A server power supply needs its case closed from above, the left and the far end. Millimetres from the case's front left lower corner: x right, y inward, z up.

- Outside: 86.3 wide, 190.5 long, top at z 38.1.
- The base has a right wall, inner face x 85.3, and a low left wall, outer face x 1.
- M3 threads: from above at (81, 11), (81, 90), (81, 183), (49.35, 5.8); from the left at y 16 and 184, z 9. Heads must be flush.
- A fan, x 5 to 45, y 1 to 29, stands up to z 40.
- An inlet in a wall at y 4 to 5 must be shut in above z 33.
- The board's top is z 6.6 where it leaves the far end.
- 3.8 l/s of air enters there; no opening may pass a 6 mm ball.
- Two spring clips, 6 wide, grip the edge behind the fan at x 16 and 34; their tips dip in 15.5 behind it.
- Label 60.5 x 98 on top.
- Key slot in the top at (48, 184), 3 wide and 5 long in y.
- 500,000 a year.

Galvanised steel of 1 mm, cut and folded in a progressive die, closes three sides and shields the electronics in one piece.

- The top is notched around the fan, because the fan stands 1.9 above it. The notch ends 0.7 behind the fan, which leaves room for the folds of the spring clips. Two slots of 6.8 x 3 take their tips.
- The far end is a grille of 48 square holes, 5 wide with webs of 1.5. They open about 1,190 mm², so 3.8 l/s passes at 3.2 m/s. The grille ends at z 7.6, 1 above the board.
- A lip at the front reaches down to z 33.2 and shuts the inlet in without screws.
- Holes countersunk to 4.8 keep thin-headed screws flush in 1 mm sheet.
- The label lies in a panel sunk 0.4, so its edges aren't rubbed in handling.

CAD program (FreeCAD, mm):

```python
"""Cover."""

import math

import FreeCAD as App
import Part
from FreeCAD import Vector

W, L, H = 86.3, 190.5, 38.1
T = 1  # sheet
K = 2 * T  # outside radius of a bend
RELIEF, RELIEF_DEEP = 1.2, 0.6  # slots beside the bends
RECESS = 4  # the inlet wall stands behind the fan's face
STRIP_RIGHT = 53.3  # right edge of the tongue between fan and inlet
SEAM = 33  # top of the inlet wall
SINK_D, SINK_HOLE = 4.8, 3.6  # countersinks of the case screws
SIDE_SCREWS = [(16, 9), (184, 9)]  # y, z in the left wall
PANEL, PANEL_AT, PANEL_DEEP = (69.5, 105), (39.5, 118.5), 0.4  # sunk label panel
KEY_SLOT, KEY_AT = (3, 5), (48, 184)
VENT, VENT_PITCH, VENTS, VENT_Z = 5, 6.5, (12, 4), 21.6  # rear grille
GRILLE_FOOT = 7.6
FAN = 40
FAN_DEEP = 28
FAN_X = 25
NOTCH_LEFT, NOTCH_RIGHT, NOTCH_END = FAN_X - FAN / 2 - 0.4, FAN_X + FAN / 2 + 0.4, T + FAN_DEEP + 0.7
LAMP_X = (NOTCH_RIGHT + STRIP_RIGHT) / 2
TOP_SCREWS = [(81, 11), (81, 90), (81, 183), (LAMP_X, 5.8)]
SPRING_W = 6
SPRING_X = (FAN_X - 9, FAN_X + 9)
SPRING_L = 15.5
SPRING_SLOT = (SPRING_W + 0.8, 3)  # in the cover, for the tip
X, Y, Z = Vector(1, 0, 0), Vector(0, 1, 0), Vector(0, 0, 1)
YZ = App.Rotation(Vector(1, 1, 1), 120)  # drawn x, y become y, z
XZ = App.Rotation(X, 90)  # drawn x, y become x, z; up becomes -y


def outline(*corners):
    """A face from its square corners; a third number rounds that corner."""
    points = [Vector(c[0], c[1], 0) for c in corners]
    turns = []
    for i, corner in enumerate(corners):
        p = points[i]
        if len(corner) == 3:
            u = (points[i - 1] - p).normalize() * corner[2]
            v = (points[(i + 1) % len(points)] - p).normalize() * corner[2]
            turns.append((p + u, p + (u + v) * (1 - math.sqrt(0.5)), p + v))
        else:
            turns.append((p,))
    edges = []
    for i, turn in enumerate(turns):
        last = turns[i - 1][-1]
        if last.distanceToPoint(turn[0]) > 1e-6:
            edges.append(Part.LineSegment(last, turn[0]).toShape())
        if len(turn) == 3:
            edges.append(Part.Arc(*turn).toShape())
    return Part.Face(Part.Wire(edges))


def rectangle(x, y, width, length, r):
    """A rounded rectangle centred on x, y."""
    x1, x2 = x - width / 2, x + width / 2
    y1, y2 = y - length / 2, y + length / 2
    return outline((x1, y1, r), (x2, y1, r), (x2, y2, r), (x1, y2, r))


def bend(corner, a, b, length, r=K, t=T):
    """A square bend of outside radius r. Its legs leave the corner along a and b, and it runs along a x b."""
    center = corner + (a + b) * r
    middle = (a + b) * math.sqrt(0.5)
    inner = r - t
    section = Part.Wire(
        [
            Part.Arc(center - a * r, center - middle * r, center - b * r).toShape(),
            Part.LineSegment(center - b * r, center - b * inner).toShape(),
            Part.Arc(center - b * inner, center - middle * inner, center - a * inner).toShape(),
            Part.LineSegment(center - a * inner, center - a * r).toShape(),
        ]
    )
    return Part.Face(section).extrude(a.cross(b) * length)


def screw_hole(at, into):
    """A countersunk hole through the sheet."""
    sink = Part.makeCone(SINK_D / 2, SINK_HOLE / 2, (SINK_D - SINK_HOLE) / 2, at, into)
    return sink.fuse(Part.makeCylinder(SINK_HOLE / 2, T, at, into))


INLET_LEFT = STRIP_RIGHT + RELIEF

front, back, foot = T + 0.3, RECESS + K, 0.5
grille = (K + RELIEF, W - T - 0.3)

top = outline(
    (K, front),
    (NOTCH_LEFT, front, 0.5),
    (NOTCH_LEFT, NOTCH_END, 1),
    (NOTCH_RIGHT, NOTCH_END, 1),
    (NOTCH_RIGHT, front, 0.5),
    (STRIP_RIGHT, front, 0.5),
    (STRIP_RIGHT, back + RELIEF_DEEP, 0.5),
    (INLET_LEFT, back + RELIEF_DEEP, 0.5),
    (INLET_LEFT, back),
    (grille[1], back),
    (grille[1], back + RELIEF_DEEP),
    (W, back + RELIEF_DEEP, 0.5),
    (W, L - K - RELIEF_DEEP, 0.5),
    (grille[1], L - K - RELIEF_DEEP),
    (grille[1], L - K),
    (grille[0], L - K),
    (grille[0], L - K - RELIEF_DEEP, 0.5),
    (K, L - K - RELIEF_DEEP),
)
key_slot = rectangle(*KEY_AT, *KEY_SLOT, KEY_SLOT[0] / 2).extrude(Z * T)
spring_slots = [
    rectangle(x, NOTCH_END + SPRING_L, *SPRING_SLOT, 0.5).extrude(Z * T) for x in SPRING_X
]
cover = top.extrude(Z * T).cut([key_slot] + spring_slots)
cover.translate(Z * (H - T))

# the label's panel
panel = rectangle(
    *PANEL_AT, PANEL[0] + 2 * PANEL_DEEP, PANEL[1] + 2 * PANEL_DEEP, 2 + PANEL_DEEP
).extrude(Z * T)
panel = panel.makeChamfer(PANEL_DEEP, [e for e in panel.Edges if e.CenterOfMass.z < 1e-4])
panel.translate(Z * (H - PANEL_DEEP))
cover = cover.fuse(panel.translated(Z * -T)).cut(panel)

side = outline((front, foot, 1), (L, foot, 1), (L, H - K, 0.5), (front, H - K)).extrude(Z * T)
side.Placement = App.Placement(Vector(0, 0, 0), YZ)
cover = cover.fuse(bend(Vector(0, front, H), X, -Z, L - K - RELIEF_DEEP - front)).fuse(side)

# lip that shuts the inlet in
lip = outline(
    (INLET_LEFT, H - K),
    (INLET_LEFT, SEAM + 0.2, 0.5),
    (grille[1], SEAM + 0.2, 0.5),
    (grille[1], H - K),
).extrude(Z * -T)
lip.Placement = App.Placement(Vector(0, RECESS, 0), XZ)
cover = cover.fuse(bend(Vector(INLET_LEFT, RECESS, H), -Z, Y, grille[1] - INLET_LEFT)).fuse(lip)

vents = [
    rectangle(
        sum(grille) / 2 + (i - (VENTS[0] - 1) / 2) * VENT_PITCH,
        VENT_Z + (j - (VENTS[1] - 1) / 2) * VENT_PITCH,
        VENT,
        VENT,
        0.5,
    ).extrude(Z * T)
    for i in range(VENTS[0])
    for j in range(VENTS[1])
]
rear = outline(
    (grille[0], H - K),
    (grille[0], GRILLE_FOOT, 1),
    (grille[1], GRILLE_FOOT, 1),
    (grille[1], H - K),
).extrude(Z * T).cut(vents)
rear.Placement = App.Placement(Vector(0, L, 0), XZ)
cover = cover.fuse(bend(Vector(grille[0], L, H), -Y, -Z, grille[1] - grille[0])).fuse(rear)

cover = cover.cut([screw_hole(Vector(x, y, H), -Z) for x, y in TOP_SCREWS])
cover = cover.cut([screw_hole(Vector(0, y, z), X) for y, z in SIDE_SCREWS])

result = cover.removeSplitter()
Part.show(result)
```
